The roof of a placing machine is a painted 2 mm steel sheet, 1,402 mm from front to rear and 1,212 mm clear between its folded sides. It rests on two cross tubes, whose inner edges are 1,280 mm apart. Between them it sags and drums. Stiffen it from below with two like pieces across the width, 220 mm either side of the middle; 600 a year. Each looks after a strip about 440 mm long, which weighs 82 N. Moving cable brackets pass 38 mm below the sheet. The outside must stay free of screws, and the pieces are painted together with the roof.

Across its width the bare strip has a stiffness of only 293 mm⁴ and would sag some 30 mm if nothing else held it. What it lacks is depth, so I add an upright leg: an angle of 25 x 25 mm folded from 2 mm DC01, the same steel as the roof, so that it welds and paints with it. The leg gives about 2 x 25³ / 3 = 10,400 mm⁴ about the sheet, and the sag falls to about 1 mm.

At 25 mm deep it leaves 13 mm above the cable brackets. The other leg lies flat on the roof as a landing for the welds, so no screw shows outside.

The length is 1,196 mm, which stops 8 mm short of each folded side and clear of its bend. One cut and one bend make it.

CAD program (CadQuery, mm):

```python
"""Roof rib. z is up from the floor, with the roof's top at ROOF_Z; y = 0 is the upright leg's outer face, not the roof's middle.
Each rib is moved along y until the middle of its flat leg lies 220 mm from the roof's middle."""

import cadquery as cq

HALF_WIDTH = 610
SKIN = 2
FRAME_X = HALF_WIDTH - SKIN
ROOF_Z = 1556
RIB = 25
BEND = 4  # outer radius
TOP = ROOF_Z - SKIN


def make_roof_rib():
    return (
        cq.Workplane("YZ")
        .moveTo(RIB, TOP)
        .lineTo(BEND, TOP)
        .tangentArcPoint((0, TOP - BEND), relative=False)
        .lineTo(0, TOP - RIB)
        .lineTo(SKIN, TOP - RIB)
        .lineTo(SKIN, TOP - BEND)
        .tangentArcPoint((BEND, TOP - SKIN), relative=False)
        .lineTo(RIB, TOP - SKIN)
        .close()
        .extrude(FRAME_X - 10, both=True)
    )


result = make_roof_rib()
```
